- Carries battery and controller board inside a robot's closed hull, and comes out with the board on it.
- Datum: x to the rear from the front crossbar's front edge, y from the centreline.
- Two crossbars, 15 mm wide, start at x = 0 and 223. M4 threads at x = 8 and 231, y = ±69.
- Battery: 72 long, 155 across, 58 high, edges rounded to 4 mm, 1.15 kg, centred at x = 73. Its strap has M4 screws at x = 23.5 and 122.5 on the centreline.
- Board: 100 x 120, six M3 points at x = 140 and 230, y = 0 and ±55, standing 8 mm clear of the tray.
- Room: the hull is 220 wide inside; motors begin at x = 241.
- Shocks of 3 g; dry.
- 150 a year.

The tray bridges 223 mm between the crossbars with the battery in the span. A flat 2 mm sheet would be limp, so both long edges are folded up into 14 mm lips. They make the section over twenty times as stiff. At 3 g the battery's 34 N then causes 34 × 223 / 4 = 1.9 N m and about 8 MPa.

The lips also locate the battery. The tray is 160 mm wide outside, so 156 mm remain inside for the 155 mm pack, and no end stops are needed.

It is laser-cut from 5052-H32 and folded twice with 2 mm inside radii. The length is 238 mm, which covers both crossbars and ends 3 mm short of the motors.

Four 4.5 mm holes take the crossbar screws. Two 5.4 mm holes take self-clinching nuts for the strap, and six 4.2 mm holes take clinched pillars for the board, so nobody has to hold a nut underneath.

CAD program (FreeCAD, mm):

```python
"""Tray, drawn upside down: its lips point to -z. The brief's x = 0 lies at x = -209 here."""

import FreeCAD as App
import Part
from FreeCAD import Vector

SIDES = (-1, 1)
CLEAR = {3: 3.4, 4: 4.5, 5: 5.5}  # clearance holes, ISO 273
BELLY_T = 2
BELLY_Z = 104
CLINCH = {3: (4.2, 6.3, 1.5), 4: (5.4, 7.9, 2)}  # self-clinching nuts: shank, body, height
ANGLE = 15
CROSS_X = (-209, 14)
CROSS_Z = BELLY_Z - BELLY_T - ANGLE
BATTERY, BATTERY_X, BATTERY_PLAY = (72, 155, 58), -136, 0.5
TRAY_T, TRAY_R, TRAY_LIP = 2, 2, 14
TRAY_W = BATTERY[1] + 2 * (BATTERY_PLAY + TRAY_T)  # its lips hold the battery's ends
TRAY_Z = CROSS_Z - TRAY_T  # the face that carries battery and board
CROSS_HOLE_X, CROSS_HOLE_Y = 8, 69
TRAY_SCREWS = [(x + CROSS_HOLE_X, s * CROSS_HOLE_Y) for x in CROSS_X for s in SIDES]
STRAP_SPAN = 73
STRAP_SCREW_X = STRAP_SPAN / 2 + 13
BOARD_X = -24
BOARD_HOLES = [(a * 45, b * 55) for a in SIDES for b in (-1, 0, 1)]


def rounded_block(width, top, radius):
    """A block as long as the tray, from the lips' ends up to top, with its long top edges rounded."""
    bottom = CROSS_Z - TRAY_LIP
    length = CROSS_X[1] + ANGLE - CROSS_X[0]
    block = Part.makeBox(length, width, top - bottom, Vector(CROSS_X[0], -width / 2, bottom))
    edges = [
        e for e in block.Edges
        if abs(e.CenterOfMass.z - top) < 1e-6 and abs(abs(e.CenterOfMass.y) - width / 2) < 1e-6
    ]
    return block.makeFillet(radius, edges)


def holes(points, diameter):
    """Cylinders that pierce the tray's floor at the points (x, y)."""
    return [Part.makeCylinder(diameter / 2, TRAY_T, Vector(x, y, TRAY_Z)) for x, y in points]


tray = rounded_block(TRAY_W, CROSS_Z, TRAY_R + TRAY_T)
tray = tray.cut(rounded_block(TRAY_W - 2 * TRAY_T, TRAY_Z, TRAY_R))
tray = tray.cut(
    holes(TRAY_SCREWS, CLEAR[4])
    + holes([(BATTERY_X + s * STRAP_SCREW_X, 0) for s in SIDES], CLINCH[4][0])
    + holes([(BOARD_X + x, -y) for x, y in BOARD_HOLES], CLINCH[3][0])
)

result = tray
Part.show(result)
```
